- Sets the slip torque of a small safety clutch on a motor shaft, by pressing a stack of disc springs.
- Datum: the face where the springs bear; z away from them.
- Springs: 30.5 mm bore, 46.5 mm outside. They bear near their bore with 372 N, and up to 459 N if friction turns out low.
- Hub: male thread M30 x 0.75, which ends at z 2.4.
- A still plate faces it at z 1.55, with a round pocket 40 mm across whose floor is at z 2.55. Nothing may touch.
- Turned by hand on the bench while the torque is measured, before the clutch goes in; then it stays put for life at up to 3,200 rpm.
- Yearly need: 3,000.

Height is what's short here: 2.55 mm from the springs to the pocket's floor. The nut is 2 mm thick, which leaves 0.55 mm of air and still gives 2.7 turns of the M30 x 0.75 thread. Spread over them, 459 N is a light load.

A normal hexagon would not fit the pocket. The outside is a plain 37 mm round, 1.5 mm clear all about. For turning it there are two 1.5 mm holes through the face, opposite each other at 16.75 mm radius, for a pin spanner. They keep 1 mm of steel to the thread and 1 mm to the rim.

It is turned from 42CrMo4 and parted off, then faced, threaded and drilled. A second nut to lock it has no room, so adhesive in the thread holds the setting.

The model, in build123d:

```python
"""Large brake nut. Sets the safety clutch's slip torque on the bench, with a pin spanner."""

from math import cos, radians, sin
from types import SimpleNamespace
from build123d import *

PILOT = 0.02
BAND = 10
SHOULDER_W = 5
LIP = 0.8
BOARD_T = 1.6
MAGNET_T = 2
AIR_GAP = 0.5
HEAD_T = 1
ENCODER_HUB_L = 5
STAR_GAP = 4.4
STAR_T = 1.5
NUT_T = 2
WASHER_T = 0.5
NOTCH_W = 3
NOTCH_DEPTH = 1.2
PIN_R = 29


def polar(radius, angle):
    return radius * cos(radians(angle)), radius * sin(radians(angle))


def joint_sizes(**given):
    """A joint's sizes. z runs along its axis to the output and x along the branch, from where the two axes cross."""
    j = SimpleNamespace(**given)
    j.r, j.branch_r = j.d / 2, j.d / 2 - 0.5
    j.face = j.nose + BAND  # of the output flange
    j.throat = j.seat - 2 * SHOULDER_W
    j.web = j.nose - j.web_t  # back of the housing's front wall
    j.roller_top = j.web + 1.5
    j.roller_z = j.roller_top - j.roller[2]
    j.hub_top = j.roller_top - j.flange_pilot - 0.2  # short of the flange, so that the screws clamp the bearing's ring
    j.collar_z = j.roller_z - j.collar_t
    j.boss_z = j.collar_z + 1  # output face of the flexspline
    j.gear_z = j.boss_z - j.cup_l  # motor side of the circular spline
    j.split = j.gear_z + j.spline_pilot  # where the two carriers meet
    j.spline_top, j.cup_room = j.gear_z + j.spline_w, j.cup_d / 2 + 1.5
    j.ledge_top, j.land_z = j.spline_top + 2 * j.spline_screw[0], j.collar_z - 1  # the bearing carrier is hollowed between these
    j.heads_r, j.heads_z = j.spline_d / 2 - 0.15, j.gear_z - j.spline_screw[0] - 0.5  # the groove for the spline screws' heads
    j.shaft_top = j.spline_top + 6.5
    j.key_z = (j.gear_z + j.shaft_top) / 2
    j.front_z = j.gear_z - j.input_seal[2] - 1 - j.ball[2]  # back of the front bearing
    j.rotor_top = j.front_z - 1.5
    j.stack_top = j.rotor_top - 2
    j.stack_z = j.stack_top - j.stack
    j.floor = j.stack_top + j.winding + 1  # of the motor's room
    j.rear_top = j.stack_z - 3  # front of the rear bearing
    j.plate_z = j.stack_z - j.winding - 1  # rear face of the motor carrier
    j.tail_z = j.rear_top - j.ball[2]
    j.lip_z = j.tail_z - 1  # back of the lip that holds the rear bearing
    j.back_z = j.lip_z - j.nut_well  # back of the rear plate
    j.star_z = j.back_z - STAR_GAP - STAR_T
    j.washer_z = j.star_z + STAR_T
    j.nut_z = j.washer_z + WASHER_T + j.discs * j.disc[2] + j.cone
    j.thread_z, j.thread_top = j.washer_z + 0.2, j.nut_z + NUT_T + 0.4  # of the brake hub
    j.notch_r = (j.hub_d + NOTCH_W) / 2 - NOTCH_DEPTH
    j.tail_ball_z = j.lip_z - 7  # back of the cable tube's bearing
    j.shaft_z = j.tail_ball_z + j.tail_ball[2] + 0.2
    j.board_z = j.back_z - j.board_pillar
    j.board_top = j.board_z - BOARD_T
    j.magnet_z = j.board_z + HEAD_T + AIR_GAP  # face of the motor's encoder ring
    j.ring_z = j.board_top - HEAD_T - AIR_GAP - MAGNET_T  # back of the output's encoder ring
    j.encoder_z = j.ring_z - ENCODER_HUB_L
    j.tube_z, j.tube_top = j.encoder_z + LIP, j.hub_top - LIP
    j.boss_foot = j.back_z - j.cap_pillar  # where the cap's bosses stand on the pillars
    j.cap_seat = j.boss_foot - 2.2
    j.end_d, j.nut_d = j.ball[0] - 1, j.hub_d + 7
    j.groove_w = j.circlip[1] + 0.1
    j.shaft_end = j.shaft_top + j.groove_w + 1.2 + j.tube_seal[2]
    j.pillars = [polar(j.pillar_r, a) for a in j.pillar_angles]
    j.posts = [polar(j.post_r, a) for a in j.post_angles]  # the board's pillars, as the board sees them
    j.dowel = polar(j.tie_r, 180 - 180 / j.ties)
    j.drive_pins = [polar(j.drive_r, a) for a in j.drive_angles]
    j.flange_screws = [polar(j.flange_r, a) for a in [(k + 0.5) * 360 / j.bolts for k in range(j.bolts)] if a not in j.drive_angles]
    j.port = Plane((j.branch, 0, 0), x_dir=(0, 0, 1), z_dir=(1, 0, 0)).location
    j.plug = Pos(j.branch - 3.5, 0, -j.branch_r) * Rot(180, 0, 0)
    j.brake = Rot(0, 0, j.brake_angle) * Pos(PIN_R, 0, j.back_z) * Rot(180, 0, 0)
    j.board = Pos(0, 0, j.board_z) * Rot(180, 0, 0)
    return j


LARGE = joint_sizes(
    name="Large", d=117, nose=61, branch=67, seam=50.5, cap=84, blend=2.5, bead_w=9, cap_edge=6, plain=13, plug_m=4,
    pillar_r=49, pillar_angles=(45, 135, 225, 315), pillar_m=3,
    wall=3.5, cap_wall=2.5, web_t=9, neck_d=113, seat=106, necks=18, neck_screw=(3, 10), dish=3, flange_root=1.5,
    roller=(50, 80, 13), output_seal=(60, 72, 7), collar_t=3, tube=(17, 15), tube_seal=(17, 22, 3), tail_ball=(17, 23, 4),
    bolts=8, flange_r=20, flange_screw=(5, 25), boss_r=13.5, boss_screw=(5, 12),
    flange_pilot=4, drive_pin=(5, 16, 7), pin_play=PILOT, drive_r=21, drive_angles=(0, 90, 180, 270), key=(3, 10, 1.8),
    gear=25, spline_d=85, spline_w=10, spline_pilot=5, spline_r=37.5, splines=12, spline_screw=(4, 16),
    cup_d=63.5, cup_l=32, boss_d=40, boss_t=4, carrier_d=105, tie_r=48, ties=10, tie_screw=(4, 55), front_t=8.5,
    stator_d=85, gap_d=63, rotor_bore=51, stack=23, winding=5.5, rim=2.2, ball=(25, 37, 7), input_seal=(25, 33, 4),
    flat=45, brake_angle=90, bracket_screw=(3, 16), board_r=53.5, board_pillar=11, cap_pillar=34, stud=10, nut_well=1,
    post_r=47.5, post_angles=(150, 210, 330, 30), bundle=3.8,
    hub_d=30, disc=(30.5, 46.5, 0.6), discs=3, cone=0.55, circlip=(22.9, 1.2, 3, 4.4), bush=(13, 21, 1), rotor_holes=8,
    plugs={"J1": (24, -15.5), "J2": (-41, -11), "J3": (28, 8.5), "J4": (24, -28), "J5": (-31.5, -11), "J6": (39, -5), "J7": (-48, 10)},
    power={"J1": (3, 0), "J2": (3, 90), "J5": (2, 90)}, plug_h=16.5)
DOWN = (Align.CENTER, Align.CENTER, Align.MAX)


def half_section(*corners):
    """Half the section of a round piece, from (radius, z) corners; a third number chamfers that corner."""
    points = []
    for k, (r, z, *size) in enumerate(corners):
        here = Vector(r, z)
        beside = (corners[k - 1], corners[(k + 1) % len(corners)])
        points += [here + (Vector(*b[:2]) - here).normalized() * size[0] for b in beside] if size else [here]
    with BuildSketch(Plane.XZ) as section:
        with BuildLine():
            Polyline(*points, close=True)
        make_face()
    return section.sketch


def ring_section(bore, outside, z, height, edge=None):
    size = (edge,) if edge else ()
    return half_section((bore / 2, z, *size), (outside / 2, z, *size), (outside / 2, z + height, *size), (bore / 2, z + height, *size))


def circle_of(radius, count, z=0, stagger=0):
    """Places on a bolt circle; stagger turns them by that share of a step."""
    return [Rot(0, 0, (k + stagger) * 360 / count) * Pos(radius, 0, z) for k in range(count)]


def drilled(places, d, depth):
    with Locations(*places):
        Cylinder(d / 2, depth, align=DOWN, mode=Mode.SUBTRACT)


L = LARGE
j = L

with BuildPart() as nut:
    revolve(ring_section(j.hub_d, j.nut_d, 0, NUT_T))
    drilled(circle_of((j.hub_d + j.nut_d) / 4, 2, NUT_T, 0.5), 1.5, NUT_T)

result = nut.part
```
